One plate, 2,000 a year, ties together the top of a delivery robot's cabinet frame and carries its door shafts, head and electronics. From the middle of the drive axle (x across, y rearward, mm), uprights stand under it at (±222, −97) and (±222, 32), each with a 6 mm dowel and M6 screws 13 ahead and behind, and a spine with M6 screws at (±38, 256); 16 mm door bearings with 18 mm flanges enter from below at (±220, −192), link anchors take M6 screws at (±197, −140), the head M4 screws at (±42, −197) and (±42, −183), and the loom passes at (0, 258) in a rubber grommet for a 58 × 24 slot. On top, M3 threads hold the door gearmotors at x = ±213 and ±227, y = −177 and −165, the door board at (±50, −55) and (±50, 5), the computer at (±68, 80) and (±68, 172), a radio at (−140, 74) and (−140, 146) and the neck's sockets at (±66, −162); M4 threads hold the crown, the cabinet's top cover, at (±96, −240), (±96, −196) and (±110, 196). M8 door sensors pass through at (±195.5, −162.5) and (±217, −218.5). A camera hangs below on M3 screws at (±13, −262), its cable coming up between them, with a 12 mm barrel that rises 2 mm above the plate's underside ahead of y = −272, the skin's inner faces come in to x = ±232, and a sideways push at the roof reaches 80 N.

All these neighbours meet in one level, so a flat plate holds them in line with each other: 5 mm 5052 aluminium, laser cut, then drilled, tapped and reamed. Nothing is bent.

The dowel holes and the bearing seats are reamed, since they set the door shafts upright. The seats measure 15.99 mm for a light press, with a chamfer below, where the bearings enter. The anchor screws are countersunk flush on top.

As a sheet in its own plane the plate takes the 80 N push with ease, so I open it where nothing is fastened: two windows of 110 × 170 mm and one of 104 × 160 save 0.7 kg high up in the robot. A notch in the front edge clears the camera's barrel.

The outline stays at least 0.5 mm inside the skin at the sides. M3 and M4 threads in the plate itself take standoffs and gearmotors without nuts.

The model, in FreeCAD:

```python
"""Roof plate, where it lies in the robot: x and y from the middle of the drive axle, z up from the ground."""

import math
import FreeCAD as App
import Part
from FreeCAD import Vector

SIDES = (1, -1)
HALF_W, FRONT_Y, FRONT_R, CORNER_R = 240, -289, 1300, 86
BACK_Y, BACK_R = 68, 222  # where the round back begins, and its radius
CORNER_X, BACK_X = HALF_W - CORNER_R, HALF_W - BACK_R
CORNER_Y = FRONT_Y + FRONT_R - math.sqrt((FRONT_R - CORNER_R) ** 2 - CORNER_X**2)
BOW = math.asin(CORNER_X / (FRONT_R - CORNER_R))
PANEL_IN = 5
PANEL_WALL = 2.5
CHASSIS_TOP = 99
LEAD_IN = 0.4  # at the mouths of reamed seats
LOOM_Y = 258
LOOM_SLOT = (58, 24)
PLATE_T = 5
PLATE_IN = 8.5
ROOF_Z = 1072
ROOF_TOP = ROOF_Z + PLATE_T
PANEL_X = HALF_W - PANEL_IN
UPRIGHT = (16, 40)
UPRIGHT_PORT = 13
UPRIGHT_Y = (-97, 32)
DOWEL = (6, 12)
UPRIGHT_OUT = PANEL_X - 2 * PANEL_WALL
UPRIGHT_X = UPRIGHT_OUT - UPRIGHT[0] / 2
SPINE_PORT = (38, 256)
CROWN_WELLS = [(96, -240), (96, -196)]
CROWN_SCREW = (110, 196)
SHAFT_AT = (220, -192)
FOLLOWER_AT = (197, -140)
SHAFT_SEAT_D = 15.99
GEARMOTOR_SCREWS = [(u, v) for u in (-7, 7) for v in (15, 27)]
DOOR_SENSORS = [(195.5, -162.5), (217, -218.5)]
NECK_SOCKETS_Y = -162
NECK_SOCKETS_SCREW_X = 66
COMPUTER, COMPUTER_AT, RADIO_AT, CAMERA_SCREW = (146, 102), (0, 126), (-140, 110), (13, -262)
HEAD_FOOT_SCREWS = [(42, -197), (42, -183)]
BOARD_RISE = 10
DRIVER_RISE = 25
BOARD_HOLE_IN = 5
BOARDS = {"Power board": ((112, 120), [(0, -24, CHASSIS_TOP)]), "Control board": ((120, 64), [(0, -122, CHASSIS_TOP)]),
          "Wheel driver": ((96, 84), [(120, 159, CHASSIS_TOP), (-120, 159, CHASSIS_TOP)]), "Door board": ((110, 70), [(0, -25, ROOF_TOP)])}


def sind(angle):
    return math.sin(math.radians(angle))


def cosd(angle):
    return math.cos(math.radians(angle))


def mirrored(points):
    """Points on the +x side, then their twins on the -x side."""
    return [(side * p[0], *p[1:]) for side in SIDES for p in points]


def countersinks(places, way, d):
    """Seats for countersunk screws to ISO 10642, which lie flush at the places."""
    rim = 2.24 * d
    return [Part.makeCone(d / 2, rim / 2 + 1, (rim - d) / 2 + 1, Vector(*at) - Vector(*way) * ((rim - d) / 2), Vector(*way)) for at in places]


def lead_ins(places, way, d):
    """Chamfers at the mouths of a seat; way points out of the metal."""
    return [Part.makeCone(d / 2, d / 2 + 2 * LEAD_IN, 2 * LEAD_IN, Vector(*at) - Vector(*way) * LEAD_IN, Vector(*way)) for at in places]


def plan(z, inset=0.0):
    """The body's outline at a height, set in all round."""
    r, w, half = CORNER_R - inset, HALF_W - inset, (BOW + math.pi / 2) / 2
    front = lambda side, a: Vector(side * (CORNER_X + r * math.sin(a)), CORNER_Y - r * math.cos(a), z)
    back = lambda side, a: Vector(side * (BACK_X + (BACK_R - inset) * cosd(a)), BACK_Y + (BACK_R - inset) * sind(a), z)
    right, left = Vector(w, CORNER_Y, z), Vector(-w, CORNER_Y, z)
    curves = [
        Part.Arc(front(-1, BOW), Vector(0, FRONT_Y + inset, z), front(1, BOW)),
        Part.Arc(front(1, BOW), front(1, half), right),
        Part.LineSegment(right, back(1, 0)),
        Part.Arc(back(1, 0), back(1, 45), back(1, 90)),
        Part.LineSegment(back(1, 90), back(-1, 90)),
        Part.Arc(back(-1, 90), back(-1, 45), back(-1, 0)),
        Part.LineSegment(back(-1, 0), left),
        Part.Arc(left, front(-1, half), front(-1, BOW))]
    return Part.Face(Part.Wire([curve.toShape() for curve in curves]))


def rounded_opening(centre, width, depth, r):
    """A block through the plate, with its upright edges rounded."""
    block = Part.makeBox(width, depth, PLATE_T, Vector(centre[0] - width / 2, centre[1] - depth / 2, ROOF_Z))
    return block.makeFillet(r, [e for e in block.Edges if e.BoundBox.ZLength > PLATE_T / 2])


def round_holes(table):
    """Through holes, from rows of (places, diameter)."""
    return [Part.makeCylinder(d / 2, PLATE_T, Vector(place[0], place[1], ROOF_Z)) for places, d in table for place in places]


def corners(centre, width, depth):
    return [(centre[0] + u * width / 2, centre[1] + v * depth / 2) for u in SIDES for v in SIDES]


def board_holes(name):
    width, depth = BOARDS[name][0]
    return corners((0, 0), width - 2 * BOARD_HOLE_IN, depth - 2 * BOARD_HOLE_IN)


def board_rise(name):
    """The height of a board's standoffs; the wheel drivers, which are not on this plate, have taller ones."""
    return DRIVER_RISE if name == "Wheel driver" else BOARD_RISE


def board_posts(level, rises=(BOARD_RISE, DRIVER_RISE)):
    return [(x + u, y + v) for name, (_, places) in BOARDS.items() for x, y, z in places if z == level and board_rise(name) in rises for u, v in board_holes(name)]


def frame_screws():
    """Two into each end of each upright and of the spine."""
    return mirrored([(UPRIGHT_X, y + way * UPRIGHT_PORT) for y in UPRIGHT_Y for way in SIDES] + [SPINE_PORT])


def dowel_places():
    """One into each end of each upright."""
    return mirrored([(UPRIGHT_X, y) for y in UPRIGHT_Y])


def gearmotor_screws():
    return mirrored([(SHAFT_AT[0] + u, SHAFT_AT[1] + v) for u, v in GEARMOTOR_SCREWS])


def computer_posts():
    return corners(COMPUTER_AT, COMPUTER[0] - 10, COMPUTER[1] - 10)


def radio_screws():
    return [(RADIO_AT[0], RADIO_AT[1] + way * 36) for way in SIDES]


def neck_socket_screws():
    return mirrored([(NECK_SOCKETS_SCREW_X, NECK_SOCKETS_Y)])


up = Vector(0, 0, PLATE_T)
plate = plan(ROOF_Z, PLATE_IN).extrude(up)
plate = plate.cut(Part.makeBox(600, 300, PLATE_T, Vector(-300, 150, ROOF_Z)))
plate = plate.fuse(plan(ROOF_Z, PLATE_IN + PANEL_WALL).extrude(up)).removeSplitter()

openings = [rounded_opening((0, FRONT_Y), 70, 36, 6), rounded_opening((0, LOOM_Y), *LOOM_SLOT, 8)]
openings += [rounded_opening(place, 110, 170, 20) for place in mirrored([(128, -45)])]
openings.append(rounded_opening((0, 120), 104, 160, 20))
plate = plate.cut(openings)

plate = plate.cut(round_holes([
    (frame_screws() + mirrored([FOLLOWER_AT]) + [(0, CAMERA_SCREW[1])], 6.6), (mirrored([SHAFT_AT]), SHAFT_SEAT_D), (mirrored(DOOR_SENSORS), 8.4), (mirrored(HEAD_FOOT_SCREWS), 4.5),
    (mirrored([*CROWN_WELLS, CROWN_SCREW]), 4), (dowel_places(), DOWEL[0]), (mirrored([CAMERA_SCREW]), 3.4),
    (board_posts(ROOF_TOP) + computer_posts() + radio_screws() + gearmotor_screws() + neck_socket_screws(), 3)]))

plate = plate.cut(countersinks([(x, y, ROOF_TOP) for x, y in mirrored([FOLLOWER_AT])], (0, 0, 1), 6))
plate = plate.cut(lead_ins([(x, y, ROOF_Z) for x, y in mirrored([SHAFT_AT])], (0, 0, -1), SHAFT_SEAT_D))

result = plate
Part.show(result)
```
